This panel is the outer right wing of a 1.5 m speed glider, from y = 160 to 750 mm off the centre line, and six are needed a year. Measured back from the straight leading edge and up from the chord, its root matches a centre section of NACA 2411 with 177.7 mm chord, on 3 mm dowels at (8.0, 0.8) and (117.3, 2.9); a carbon spar 15.5 mm wide, centred at (52, 2.7), tapers from 18.2 mm deep at the root to 16.6 mm at its end, y = 549. An aileron of 24 mm chord runs out to y = 692 on a hinge 4.5 mm up and 145 mm back at y = 373, swept forward 2.4 degrees, and is driven by a 30 × 30 × 10 mm servo with its shaft 66 mm ahead of the hinge, under a 49 × 57 mm cover, with its lead running to the root; lift reaches 85 N at y = 389.

The spar carries the bending, so the panel has to hold the section true, pass the air load to the spar and house the servo. PA12 powder printing makes skin, ribs and servo seat in one piece without a mould.

The skin is 0.76 mm. Ribs 0.8 mm thick stand at the root and at six stations outboard. Two stringers under the upper skin and one on the lower, 4 mm high, divide the skin into narrow bays that resist buckling.

The spar's channel is 16 mm wide and open downward over its whole length, so the spar is laid in from below and glued to lands and upstands at both skins. The open channel also lets the powder out, together with the root and the servo bay. Windows in the ribs pass the lead.

The skin is cut back round the aileron, with a cove 6.2 mm deep for its nose and a shallow recess for the hinge. The tip is raked back.

CAD program (CadQuery, mm):

```python
"""Right wing panel.

x runs aft, y outboard from the glider's centre line, z up. The leading edge lies at x = 257 and the chord at z = 27.8.
"""

import math
import cadquery as cq

GLUE = 0.1
SLIP = 0.3
SKIN, RIB, EDGE = 0.76, 0.8, 0.8  # skin, rib and trailing edge of the flying surfaces
HALF_SPAN, WING_LE, WING_Z, ROOT_CHORD = 750, 257, 27.8, 184.3
WING_SWEEP = 2.36  # forward sweep of the trailing edge; the leading edge is straight
WING_THICK, WING_CAMBER = 0.11, 0.02  # NACA 2411
CENTRE_HALF = 160  # joint of the centre section and the panels
TIP_START = 690
WING_TIP = [
    (700, 257.7, 413.9, 17.0, 0.020),
    (712, 261.5, 416.5, 16.6, 0.019),
    (723, 269.0, 420.6, 15.9, 0.017),
    (732, 280.0, 426.2, 14.9, 0.015),
    (739, 294.0, 431.5, 13.8, 0.012),
    (744.5, 313.0, 436.0, 12.6, 0.009),
    (748, 335.0, 439.0, 11.4, 0.006),
    (HALF_SPAN, 358.0, 440.7, 10.4, 0.004),
]
PANEL_RIBS = (245, 326, 389, 470, 550, 640)
RIB_WINDOWS = [(0.14, 0.06), (0.42, 0.055), (0.58, 0.065), (0.735, 0.055)]  # middle and half length, in chords
STRINGERS, STRINGER_HEIGHT = [(0.495, 1), (0.66, 1), (0.58, -1)], 4  # place in chords; upper or lower skin
DOWELS, DOWEL_D, DOWEL_LENGTH = (0.045, 0.66), 3, 16  # they set each panel's incidence; places in chords
SPAR_X, SPAR_Z, SPAR_LENGTH, SPAR_DEPTH = 309, WING_Z + 2.7, 2 * PANEL_RIBS[4] - 2, (18.8, 16.6)  # depth in the middle and at the ends
CAP_WIDTH = 15
SLEEVE_WALL = 0.25
SPAR_PLAY, SPAR_LEAD_IN, SPAR_LAND, SPAR_UPSTAND = 0.25, 0.4, 2.5, 3  # its channel opens downward; glue lands above, upstands below
AILERON_Y, AILERON_LENGTH, AILERON_CHORD = 373.5, 638, 24
AILERON_GAP = 0.9
END_GAP = 0.5
AILERON_AXIS_Z, STRIP_SLOPE = 4.5, 9.5  # above the chord; fall of the upper skin at the hinge
STRIP_THICK = 0.3
AILERON_STRIP = 10
COVE_DEPTH = 6.2
AILERON_ARM, AILERON_PIN_Z, AILERON_REACH = 13, -11, 66  # servo arm, rod height, servo ahead of the hinge
COVER_U, COVER_V, COVER_THICK = (-82, -33), (-45, 12), 1  # servo cover from the aileron's middle
COVER_SCREWS = [(u, v) for u in (COVER_U[0] + 4, COVER_U[1] - 4) for v in (COVER_V[0] + 3.5, COVER_V[1] - 3.5)]
TAPPING_PILOT = 1.7
WING_SERVO = (30, 30, 10, 7.5, 0, 3.2)
SERVO_GAP = 2.5
LUG_THICK = 1.5


def tan(degrees):
    return math.tan(math.radians(degrees))


def block(x0, x1, y0, y1, z0, z1):
    return cq.Workplane("XY", origin=(x0, y0, z0)).box(x1 - x0, y1 - y0, z1 - z0, centered=False).val()


def cylinders(places, radius, height, centered=True):
    return cq.Workplane("XY").pushPoints(places).cylinder(height, radius, centered=(True, True, centered), combine=False)


def curve(points):
    return cq.Edge.makeSpline(points, parameters=list(range(len(points))))


def foil_z(s, chord, thick, camber, side):
    """Height of the upper (1) or lower (-1) face of a NACA four-digit section, s behind its nose."""
    f = min(max(s / chord, 0), 1)
    mean = camber * (f * (0.8 - f) / 0.16 if f < 0.4 else (0.2 + f * (0.8 - f)) / 0.36)
    half = 5 * thick * (0.2969 * math.sqrt(f) - 0.126 * f - 0.3516 * f**2 + 0.2843 * f**3 - 0.1036 * f**4)
    return chord * mean + side * (half + EDGE * f / 2)


def foil(plane, chord, thick, camber=0.0, wall=0.0, nose=1.8, end=None):
    """A section on the plane, nose at its origin. With a wall: the room in it, from nose to end."""
    height = lambda s, side: foil_z(s, chord, thick, camber, side)
    spread = [1 - math.cos(math.pi * k / 24) for k in range(13)]
    if not wall:
        points = [(chord * f, height(chord * f, 1)) for f in spread[::-1]] + [(chord * f, height(chord * f, -1)) for f in spread[1:]]
        skin = curve([plane.toWorldCoords(p) for p in points])
        return cq.Wire.assembleEdges([skin, cq.Edge.makeLine(skin.endPoint(), skin.startPoint())])
    inside = lambda s, side: (s, height(s, side) - side * wall * math.hypot(1, (height(s + 0.1, side) - height(s - 0.1, side)) / 0.2))
    places = [nose + (end - nose) * (0.85 * f + 0.15 * k / 12) for k, f in enumerate(spread)]
    upper, lower = (curve([plane.toWorldCoords(inside(s, side)) for s in places]) for side in (1, -1))
    return cq.Wire.assembleEdges([
        upper,
        cq.Edge.makeLine(upper.endPoint(), lower.endPoint()),
        lower,
        cq.Edge.makeLine(lower.startPoint(), upper.startPoint()),
    ])


def across(x, y, z):
    """The plane of a wing section whose nose is at this point."""
    return cq.Plane(origin=(x, y, z), xDir=(1, 0, 0), normal=(0, -1, 0))


def chord_at(y):
    return ROOT_CHORD - abs(y) * tan(WING_SWEEP)


def wing_z(x, y, side):
    """Height of the wing's skin above its chord."""
    return foil_z(x - WING_LE, chord_at(y), WING_THICK * chord_at(y), WING_CAMBER, side)


def wing_point(share, y, side=0):
    """x and z at a share of the chord, on the upper (1) or lower (-1) skin or midway (0)."""
    x = WING_LE + share * chord_at(y)
    return x, WING_Z + wing_z(x, y, side)


def wing_section(y, wall=0.0):
    chord = chord_at(y)
    return foil(across(WING_LE, y, WING_Z), chord, WING_THICK * chord, WING_CAMBER, wall, end=chord - 8)


AILERON_X = WING_LE + chord_at(AILERON_Y) - AILERON_CHORD
WING_FRAME = cq.Location((AILERON_X, AILERON_Y, WING_Z), (0, 0, 1), WING_SWEEP)
STRIP_FRAME = cq.Location((0, 0, AILERON_AXIS_Z), (0, 1, 0), STRIP_SLOPE)
COVER_Z = [wing_z(AILERON_X + u, AILERON_Y, -1) for u in COVER_U]
COVER_SLOPE = math.degrees(math.atan2(COVER_Z[1] - COVER_Z[0], COVER_U[1] - COVER_U[0]))
COVER_FRAME = cq.Location((0, 0, COVER_Z[1] - COVER_U[1] * tan(COVER_SLOPE) - 0.1), (0, 1, 0), -COVER_SLOPE)
WING_SERVO_Z = AILERON_PIN_Z + AILERON_ARM
WING_SERVO_AT = cq.Location((-AILERON_REACH, 0, WING_SERVO_Z), (1, 0, 0), 180)


def spot(frame, x=0.0, y=0.0, z=0.0):
    return (frame * cq.Location((x, y, z))).toTuple()[0]


def lug_holes(servo):
    length, height, _, shaft, _, reach = servo
    return [(x, SERVO_GAP + height / 2) for x in (-shaft - reach, length - shaft + reach)]


def spar_half(y):
    """Half the spar's depth, over its sleeve."""
    return (SPAR_DEPTH[0] + (SPAR_DEPTH[1] - SPAR_DEPTH[0]) * abs(y) / (SPAR_LENGTH / 2)) / 2


def along_span(outline, *ys):
    """A straight-sided solid through the points outline(y) gives, as (x, z), at each y."""
    return cq.Solid.makeLoft([cq.Wire.makePolygon([cq.Vector(x, y, z) for x, z in outline(y)], close=True) for y in ys], True)


def spar_way(*ys):
    """The spar is laid in from below, bedded in epoxy against the upper skin, and closes the lower skin flush."""
    half = CAP_WIDTH / 2 + SLEEVE_WALL + SPAR_PLAY

    def outline(y):
        low, high = SPAR_Z - spar_half(y), SPAR_Z + spar_half(y) + GLUE
        side = [(half + 2 * SPAR_LEAD_IN, low - 0.6), (half, low + 0.6), (half, high)]
        return [*((SPAR_X + u, z) for u, z in side), *((SPAR_X - u, z) for u, z in side[::-1])]

    return along_span(outline, *ys)


def spar_rails(*ys):
    """Two lands under the upper skin, and an upstand on each edge of the lower one: the spar is bonded to all four along its length."""
    half = CAP_WIDTH / 2 + SLEEVE_WALL + SPAR_PLAY
    land = lambda y, s: [(SPAR_X + s * u, SPAR_Z + spar_half(y) + v) for u, v in
                         ((half - SPAR_LAND, -0.3), (half + 0.6, -0.3), (half + 0.6, 1.5), (half - SPAR_LAND, 1.5))]
    upstand = lambda y, s: [(SPAR_X + s * u, SPAR_Z - spar_half(y) + v) for u, v in
                            ((half - 1, -1), (half + RIB, -1), (half + RIB, SPAR_UPSTAND), (half - 1, SPAR_UPSTAND))]
    return [along_span(lambda y: rail(y, s), *ys) for rail in (land, upstand) for s in (1, -1)]


def stringers(y0, y1):
    def outline(y, share, side):
        x, z = wing_point(share, y, side)
        return [(x + u * RIB / 2, z - side * v) for u, v in ((-1, 0.2), (1, 0.2), (1, SKIN + STRINGER_HEIGHT), (-1, SKIN + STRINGER_HEIGHT))]

    return [along_span(lambda y: outline(y, *stringer), y0, y1) for stringer in STRINGERS]


def wing_rib(y, thick=RIB, flange=2.0):
    """A rib with its windows, and the flanges by which it is bonded to the spar."""
    rib = cq.Workplane(across(0, y, 0)).moveTo(WING_LE + ROOT_CHORD / 2, WING_Z).rect(ROOT_CHORD + 10, 50)
    for share, half in RIB_WINDOWS:
        height = wing_point(share, y, 1)[1] - wing_point(share, y, -1)[1]
        rib = rib.moveTo(*wing_point(share, y)).ellipse(half * chord_at(y), 0.28 * height)
    rib = rib.extrude(thick / 2, both=True)
    if flange:
        width = CAP_WIDTH + 2 * (SLEEVE_WALL + SPAR_PLAY + RIB + GLUE)
        rib = rib.union(cq.Workplane("XY", origin=(SPAR_X, y, SPAR_Z)).box(width, 2 * flange, 40))
    return rib


def dowel_places():
    return [cq.Location((x, CENTRE_HALF, z), (1, 0, 0), -90) for x, z in (wing_point(share, CENTRE_HALF) for share in DOWELS)]


def hinge_recess(half):
    return block(-AILERON_STRIP / 2 - 0.2, AILERON_STRIP / 2 + 0.2, -half, half, -STRIP_THICK / 2 - 0.02, 2).moved(STRIP_FRAME)


def under_recess(u):
    return AILERON_AXIS_Z - STRIP_THICK / 2 - RIB - u * tan(STRIP_SLOPE)


def aileron_bay():
    """The cut-out for an aileron with the cove and the recess of its hinge strip; and the rear web round it."""
    half, nose = AILERON_LENGTH / 2 + END_GAP, -AILERON_GAP / 2
    skin = wing_z(AILERON_X - COVE_DEPTH / 2, AILERON_Y, -1) + RIB
    bay = (
        cq.Workplane("XZ")
        .polyline([(nose, 12), (nose, under_recess(nose)), (-COVE_DEPTH, under_recess(-COVE_DEPTH)), (-COVE_DEPTH, skin), (-3, skin), (-3, -8),
                   (40, -8), (40, 12)])
        .close()
        .extrude(half, both=True)
        .union(cq.Workplane(obj=hinge_recess(half)))
    )
    web = block(-COVE_DEPTH - RIB, 40, -half - RIB, half + RIB, -12, 20)
    return cq.Workplane(obj=bay.val().moved(WING_FRAME)), web.moved(WING_FRAME)


def make_right_panel():
    tip = [foil(across(le, y, WING_Z), te - le, thick, camber) for y, le, te, thick, camber in WING_TIP]
    tip_room = [foil(across(le, y, WING_Z), te - le, thick, camber, SKIN + 0.05 * k, 1.8 + 1.5 * k, te - le - 9 - 2 * k)
                for k, (y, le, te, thick, camber) in enumerate(WING_TIP[:-2], 1)]
    cover = WING_FRAME * COVER_FRAME
    servo = WING_FRAME * WING_SERVO_AT
    lugs = [cq.Location(spot(servo, x, y, -LUG_THICK / 2)) for x, y in lug_holes(WING_SERVO)]
    posts = [cover * cq.Location((u, v, COVER_THICK)) for u, v in COVER_SCREWS]
    servo_room = block(*COVER_U, COVER_V[0] + 6, COVER_V[1] - 6, -12, WING_SERVO_Z + WING_SERVO[2] / 2 + SLIP).moved(WING_FRAME)
    bay, web = aileron_bay()

    room = (
        cq.Workplane(obj=cq.Solid.makeLoft([wing_section(y, SKIN) for y in (CENTRE_HALF - 1, TIP_START)], True))
        .union(cq.Workplane(obj=cq.Solid.makeLoft([wing_section(TIP_START, SKIN), *tip_room])))
        .cut(web)
        .cut(wing_rib(CENTRE_HALF, 2 * RIB, 4))
    )
    for y in PANEL_RIBS:
        room = room.cut(wing_rib(y, flange=2 if y < SPAR_LENGTH / 2 else 0))
    room = (
        room.cut(cq.Workplane("XY").newObject([stringer.cut(servo_room) for stringer in stringers(CENTRE_HALF, PANEL_RIBS[-1])]))
        .cut(cq.Workplane("XY").newObject(spar_rails(CENTRE_HALF, PANEL_RIBS[4])))
        .cut(cylinders(dowel_places(), DOWEL_D / 2 + 1, DOWEL_LENGTH))
        # servo frame
        .cut(block(COVER_U[0] - 1.2, COVER_U[1] + 1.2, COVER_V[0] - 1.2, COVER_V[1] + 1.2, -3, COVER_THICK + RIB).moved(cover))
        .cut(cylinders(lugs + posts, 2.6, 20, centered=False))
    )

    return (
        cq.Workplane(obj=cq.Solid.makeLoft([wing_section(y) for y in (CENTRE_HALF, TIP_START)], True))
        .union(cq.Workplane(obj=cq.Solid.makeLoft([wing_section(TIP_START), *tip])))
        .cut(room.solids())
        .cut(spar_way(CENTRE_HALF - 1, SPAR_LENGTH / 2 + 0.5))
        .cut(cylinders(dowel_places(), (DOWEL_D + GLUE) / 2, DOWEL_LENGTH + 1))
        .cut(bay)
        .cut(block(COVER_U[0] - 0.2, COVER_U[1] + 0.2, COVER_V[0] - 0.2, COVER_V[1] + 0.2, -3, COVER_THICK).moved(cover))
        .cut(block(COVER_U[0] + 2.5, COVER_U[1] - 2.5, COVER_V[0] + 7, COVER_V[1] - 7, 0, COVER_THICK + RIB + 0.5).moved(cover))
        # pilots for 2.2 tapping screws
        .cut(cylinders(lugs + posts, TAPPING_PILOT / 2, 6.2, centered=False))
    )


result = make_right_panel()
```
